In a hand gripper, a flat-sided screw pulls a jaw shut. This part ties the two together. Depths are from the jaw's outer face.

- It enters through a window 10.6 x 8.2 mm, 5.0 mm deep, the 8.2 mm side along the screw.
- There it meets the screw's front flat. The screw is 7.6 mm thick and has a slot 5.8 x 8.2 mm right through.
- Behind the screw the jaw has an opening 11.6 x 8.2 mm. A sliding bar passes 2.4 mm behind the screw's back flat and must not be touched.
- Pull: 105 N along the screw, passed to the jaw on both sides of it.
- Fitted by a push, without tools or glue. Removable with tweezers from behind, through an 8 mm hole in the jaw in line with the key, once the jaw is off its bar.
- Must not stand out of the jaw's face.
- 100 a year, up to 35 °C, no tooling.

Two sprung legs go through the screw's slot and snap behind its back flat, and two cheeks stop on the front flat. That holds the key both ways without glue. The barbs have 0.2 mm of play behind the screw, and the screw has 0.2 mm a side in the jaw, so with a head as long as the window is deep, 5.0 mm, the face could stand out by up to 0.4 mm. The head is therefore 4.4 mm long: the face lies 0.6 mm deep, and still 0.2 mm with all play taken up.

Each leg is 1.2 mm thick and its barb catches 0.6 mm beyond the slot's edge. Over 10.6 mm of free length, bending in by 0.6 mm strains the leg by about 1.0% (3 x 1.2 x 0.6 / (2 x 10.6²)), which PLA stands. The part is printed on its side and solid, so the legs bend along the layers.

The whole key is 7.8 mm high, which leaves 0.2 mm a side along the screw. The legs offer 18.7 mm² at each side of the screw, so 105 N shears them at about 3 MPa.

The key is 13.8 mm long, so its tips stand 14.4 mm deep. There they lie 0.6 mm clear of the bar, and still 0.2 mm when screw and bar each take up their 0.2 mm of play in the jaw. The 3 mm between the legs is room for them to close when tweezers pinch the barbs.

CAD program (build123d, mm):

```python
"""Key. Its face on z = 0: two cheeks stop on the screw's front flat, and two sprung legs snap behind its back flat."""

from build123d import *

PLAY = 0.2  # a side, taken off the shaft
EDGE = 0.4  # flat on the barb, ahead of its lead-in slope
BLOCK_T = 22.6
SCREW_Z = 13.8
SCREW_T = 7.6
KEY_W = 10.6  # of its window
KEY_H = 8.2
KEY_SLOT_W = 5.8  # through the screw
KEY_WALL = 1.6  # face and cheeks
LEG_T = 1.2
BARB = 0.8  # catches behind the screw
BARB_L = 1.6
KEY_SINK = 0.6  # of its face in the window; play can bring it 0.4 back out
KEY_HEAD_L = BLOCK_T - SCREW_Z - SCREW_T / 2 - KEY_SINK

cheek, leg, behind = KEY_W / 2 - PLAY, KEY_SLOT_W / 2 - PLAY, KEY_HEAD_L + SCREW_T + PLAY
tip = behind + BARB_L
with BuildPart() as key:
    with BuildSketch(Plane.XZ):
        Rectangle(cheek, KEY_WALL, align=Align.MIN)
        with Locations((cheek - KEY_WALL, 0)):
            Rectangle(KEY_WALL, KEY_HEAD_L, align=Align.MIN)
        Polygon((leg - LEG_T, 0), (leg, 0), (leg, behind), (leg + BARB, behind), (leg + BARB, behind + EDGE), (leg - PLAY, tip), (leg - LEG_T, tip), align=None)
        mirror(about=Plane.YZ)
    extrude(amount=KEY_H / 2 - PLAY, both=True)

result = key.part
```
